Parents change the battery of a small flying toy through its flat belly, and this door closes the bay and carries the 7.5 g cell, 20 by 32 by 7 mm, with a plug pair of 9.3 by 5.9 by 4.5 mm beside it. The bay is 22.3 mm wide, 41.5 mm long and 7.4 mm deep, but only 4.8 mm under a 5 mm wide tongue that reaches over the plug pair; behind its rear edge a sill, 1 mm above the belly, can be hooked over for 3.5 mm, and 2.5 mm ahead of its front edge an M1.6 nut sits over a 4.8 mm wide notch, 2.3 mm deep. The screw, 6 mm long with a 1.1 mm waist under its head, must stay with the door when it is off, the plug must not press on the soft cell, and the whole must hold in a 1 m fall; 200,000 a year.

A flat lid would need a separate cradle for the cell, so I make the door a tray. Its upturned edges locate the cell with 0.2 mm at each side and stiffen a floor of only 0.7 mm. Polypropylene keeps it light and lets it give in a fall.

Two hooks, 3 mm wide, reach 3 mm over the sill, and one screw closes the front. The door tilts in, so the hooks have bevelled noses and the rear edge has no lip.

The screw passes an ear with a collar, 1.3 mm in bore and 0.8 mm thick. The M1.6 thread cuts through it once. After that the 1.1 mm waist turns freely there and the thread can't fall back out.

Behind the cell stands a cross wall that keeps the hard plug off the pouch, with a gap at one end for the leads. Two low ribs, 1.3 mm high, hold the plug pair at its ends, and the bay's tongue, 0.3 mm above it, keeps it from rising over them.

CAD program (FreeCAD, mm):

```python
"""Battery door. A closed tray that carries the cell and its plug; its flanges are its ribs.

It is drawn in its place in the toy: the belly at z = 10, the front toward -y, the bay from y = -75.7 to -34.2.
"""

import math
import FreeCAD as App
import Part
from FreeCAD import Vector

PP_WALL = 0.7
DRAFT = math.tan(math.radians(0.7))
BELLY_Z = 10
CELL_W = 20
CELL_L = 32
CELL_Y = -58.3
CELL_FRONT, CELL_END, CELL_PLAY = CELL_Y - CELL_L / 2, CELL_Y + CELL_L / 2, 0.2
TRAY_X, TRAY_FRONT, TRAY_REAR, TRAY_H, DOOR_LIP = CELL_W / 2 + CELL_PLAY + PP_WALL, CELL_FRONT - CELL_PLAY - PP_WALL, -34.4, 5.2, 0.9
BAY_REAR = TRAY_REAR + 0.2
SILL_TOP = BELLY_Z + 1
HOOK_W, HOOK_L, HOOK_T = 3, 3, 1.2
DOOR_SCREW_Y = -78.2
EAR_D = 4.2
EAR_TOP = BELLY_Z + 2.3
DOOR_COLLAR_D = 1.3
DOOR_COLLAR_T = 0.8
DOOR_SCREW_D = 1.6
BOARD_Y = -52
POWER_TOP = 9.3
POWER_X, POWER_Y = -5.1, (CELL_END + CELL_PLAY + TRAY_REAR) / 2  # the mated pair lies across the door, behind the cell
PIGTAIL = (9, POWER_Y - BOARD_Y, 90)


def skin(*outlines):
    """A solid through polygons in space."""
    return Part.makeLoft([Part.makePolygon([Vector(*p) for p in [*o, o[0]]]) for o in outlines], True, True)


def prism_x(profile, x0, x1):
    return skin(*([(x, y, z) for y, z in profile] for x in (x0, x1)))


def rib(x0, x1, y0, y1, root, tip, draft=DRAFT):
    """An upright block that has these sizes at its tip, and draft toward its root."""
    (x0, x1), (y0, y1) = sorted((x0, x1)), sorted((y0, y1))
    return skin(*([(x0 - g, y0 - g, z), (x1 + g, y0 - g, z), (x1 + g, y1 + g, z), (x0 - g, y1 + g, z)] for z, g in ((root, abs(tip - root) * draft), (tip, 0))))


def pin(root, tip, d, draft=DRAFT):
    """A round post or core pin, d across at its tip."""
    way = tip - root
    if draft:
        return Part.makeCone(d / 2 + way.Length * draft, d / 2, way.Length, root, way)
    return Part.makeCylinder(d / 2, way.Length, root, way)


def post(x, y, root, tip, d, draft=DRAFT):
    return pin(Vector(x, y, root), Vector(x, y, tip), d, draft)


def mirrored(*solids):
    return [*solids, *(s.mirror(Vector(0, 0, 0), Vector(1, 0, 0)) for s in solids)]


wall, under, root = PP_WALL, BELLY_Z - PP_WALL, BELLY_Z - 0.2
hook, tip = SILL_TOP + 0.1, BAY_REAR + HOOK_L

# the plate, with a round tongue under the ear
plate_x, plate_front, ear_r = TRAY_X + DOOR_LIP, TRAY_FRONT - DOOR_LIP - 0.3, EAR_D / 2 + DOOR_LIP
outline = [Vector(x, y, under) for x, y in (
    (ear_r, DOOR_SCREW_Y), (ear_r, plate_front), (plate_x, plate_front), (plate_x, TRAY_REAR),
    (-plate_x, TRAY_REAR), (-plate_x, plate_front), (-ear_r, plate_front), (-ear_r, DOOR_SCREW_Y))]
tongue = Part.Arc(outline[-1], Vector(0, DOOR_SCREW_Y - ear_r, under), outline[0]).toShape()
plate = Part.Face(Part.Wire([*Part.makePolygon(outline).Edges, tongue])).extrude(Vector(0, 0, wall))

parts = mirrored(rib(TRAY_X - wall, TRAY_X, TRAY_FRONT, TRAY_REAR - 0.1, root, BELLY_Z + TRAY_H))
parts += [rib(0.2 - TRAY_X, TRAY_X - 0.2, TRAY_FRONT + 0.02, TRAY_FRONT + wall + 0.02, root, BELLY_Z + TRAY_H - 1),
          rib(0.03 - TRAY_X, TRAY_X - 0.03, TRAY_REAR - wall - 0.05, TRAY_REAR, root, BELLY_Z + 2.3, 0)]
# a wall between cell and plug, which leaves a gap for the leads, and two ribs that keep the plug in its place
parts.append(rib(0.2 - TRAY_X, PIGTAIL[0] - 3, CELL_END + CELL_PLAY - 0.05, CELL_END + CELL_PLAY + wall - 0.05, root, BELLY_Z + TRAY_H - 0.2))
parts += [rib(x, x + wall, POWER_Y - 1.5, POWER_Y + 1.5, root, BELLY_Z + 1.3) for x in (POWER_X - wall - 0.1, POWER_X + POWER_TOP + 0.1)]
# two hooks lie on the chassis' sill; their noses are the lead-in
parts += mirrored(prism_x([(TRAY_REAR - 0.5, hook), (tip - 0.4, hook), (tip, hook + 0.3), (tip, hook + HOOK_T - 0.2), (TRAY_REAR - 0.5, hook + HOOK_T)],
                          TRAY_X - HOOK_W, TRAY_X - 0.03),
                  prism_x([(TRAY_REAR - 0.5, hook + 0.5), (tip - 0.5, hook + 0.5), (tip - 0.5, hook + HOOK_T - 0.2), (TRAY_REAR - 0.5, hook + 3)],
                          TRAY_X - wall - 0.04, TRAY_X - 0.03))
# the ear, whose collar lies round the screw's waist and keeps it
parts += [post(0, DOOR_SCREW_Y, root, EAR_TOP, EAR_D), rib(-1.1, 1.1, DOOR_SCREW_Y + 1.2, TRAY_FRONT + 0.3, root, EAR_TOP - 0.1)]
door = plate.multiFuse(parts).removeSplitter()
door = door.cut(post(0, DOOR_SCREW_Y, under - 1, EAR_TOP, DOOR_COLLAR_D, 0))
door = door.cut(post(0, DOOR_SCREW_Y, EAR_TOP + 1, under + DOOR_COLLAR_T, DOOR_SCREW_D + 0.2, 0.0 + DRAFT))

result = door
Part.show(result)
```
